Under each measuring point of a sample changer a small gear motor turns two magnets, which drag a 2 × 7 mm stir bar round in the cup above. We need the piece that holds the magnets on the motor's shaft. The shaft is 4 mm with a 0.5 mm flat, and stands 5.9 above a shelf; the motor's boss takes the first 0.5. The cover's underside is 7.8 above the shelf, and the stir bar lies about 8 above that underside. The magnets are discs, 6 across and 3 thick. Nothing else stands within 19 mm of the shaft. It runs at up to 600 rpm with 0.02 N m, 0.07 at peak. We build 400 a year.

The magnets should sit high and close together, because the stir bar is short and some 10 mm away. I put them in pockets open to the top, 6 mm either side of the shaft. That leaves 0.9 mm of wall to the 4.02 bore, about as little as I want to mill.

The body is a bar 21 × 9 × 4 with round ends, which leaves 1.45 mm round each pocket and 1 mm under it. Set 2 above the shelf, it clears the motor's boss by 1.5 and the cover by 1.8.

Aluminium, because steel walls round the pockets would lead part of the field back past the magnets' sides. It mills quickly from flat bar, and 400 a year would not pay for a tool.

An M2 set screw from the side presses on the shaft's flat. A 3 mm screw ends flush with the bar. The magnets are glued in with 0.1 of clearance.

The part in build123d (millimetres):

```python
"""Stirrer rotor. Its origin is on the shaft's axis, 2 above the shelf."""

from build123d import *

MAGNET_D = 6
MAGNET_H = 3
MAGNET_POCKET = MAGNET_D + 0.1
STIRRER_SHAFT = 4
ROTOR_L = 21
ROTOR_W = 9
ROTOR_H = 4
ROTOR_BORE = STIRRER_SHAFT + 0.02
MAGNET_R = 6
DOWN = (Align.CENTER, Align.CENTER, Align.MAX)
PY = (0, 1, 0)


def facing(point, way):
    """A place whose z points that way."""
    return Plane(point, z_dir=way).location


def bore(d, depth):
    Cylinder(d / 2, depth, align=DOWN, mode=Mode.SUBTRACT)


with BuildPart() as rotor:
    with BuildSketch():
        SlotOverall(ROTOR_L, ROTOR_W)
    extrude(amount=ROTOR_H)
    Hole(ROTOR_BORE / 2)
    with Locations((0, 0, ROTOR_H)), PolarLocations(MAGNET_R, 2):
        bore(MAGNET_POCKET, MAGNET_H)
    with Locations(facing((0, ROTOR_W / 2, ROTOR_H / 2), PY)):
        bore(2, ROTOR_W / 2)  # M2

result = rotor.part
```
